When a pool cleaner is lifted out, its hull has to empty through the floor; while it runs, the same openings must stay shut, since the pump keeps the hull slightly below the pool's pressure. The floor is 2.5 mm thick and has one row of eight slots, each 12 mm wide and 16 mm long, at 16 mm pitch. From the middle of that row, four 4 mm holes lie 15 mm forward, at 18 and 54 mm to each side. Underneath, the floor is flat and free from 25 mm forward to 16 mm back. The piece works in chlorinated water with grit, and 60,000 are needed a year.

A sheet of rubber under the slots is valve, hinge and seal in one. Suction lifts it against the floor, and the weight of the water pushes it open once the cleaner leaves the pool. EPDM stands chlorine, and pressing it in a mould gives the fixings in the same shot.

It measures 136 x 34 mm and overlaps the slots by 6 mm or more all round. At 1.5 mm it bends easily, yet bridges slots only 12 mm wide. Four mushroom plugs along the front edge are pulled through the holes. Their heads are 5.6 mm across and hold without screws, and the rear edge is left free to drop. A head alone would give nothing to pull on: it jams with only 1 mm of its tip in the hole, and the floor is 2.5 mm thick. So each tip runs on into a tail 2.8 mm across and 15 mm long, of which 13.5 mm then stands inside the hull. It is gripped there, and cut off at the tip once the head is through. The slots give 15 cm² in all. Under 100 mm of water, with the flap hanging clear, that passes more than a litre a second.

The model, in build123d:

```python
"""Drain flap. Lets the water out when the cleaner is lifted.

The origin lies on the underside of the floor, 3 mm forward of the middle of the row of slots; y points to the rear, z up.
"""

from build123d import *

WALL = 2.5
DRAIN_PLUGS = [(x, -12) for x in (-54, -18, 18, 54)]
TAIL = 15  # gripped from inside the hull, and cut off once the plug's head is through


def turned(*profile):
    """A solid of revolution about z from (radius, z) corners."""
    with BuildPart() as p:
        with BuildSketch(Plane.XZ):
            Polygon(*profile, align=None)
        revolve(axis=Axis.Z)
    return p.part


def plug_stem(at, z, through=WALL):
    """A mushroom plug on a rubber piece, which is pulled through a 4 mm hole by its tail."""
    return Pos(*at, z) * turned((0, -0.5), (2, -0.5), (2, through), (2.8, through), (2.8, through + 0.6), (1.4, through + 3), (1.4, through + 3 + TAIL), (0, through + 3 + TAIL))


with BuildPart() as p:
    with BuildSketch():
        RectangleRounded(136, 34, 3)
    extrude(amount=-1.5)
    add([plug_stem(at, 0) for at in DRAIN_PLUGS])

result = p.part
```
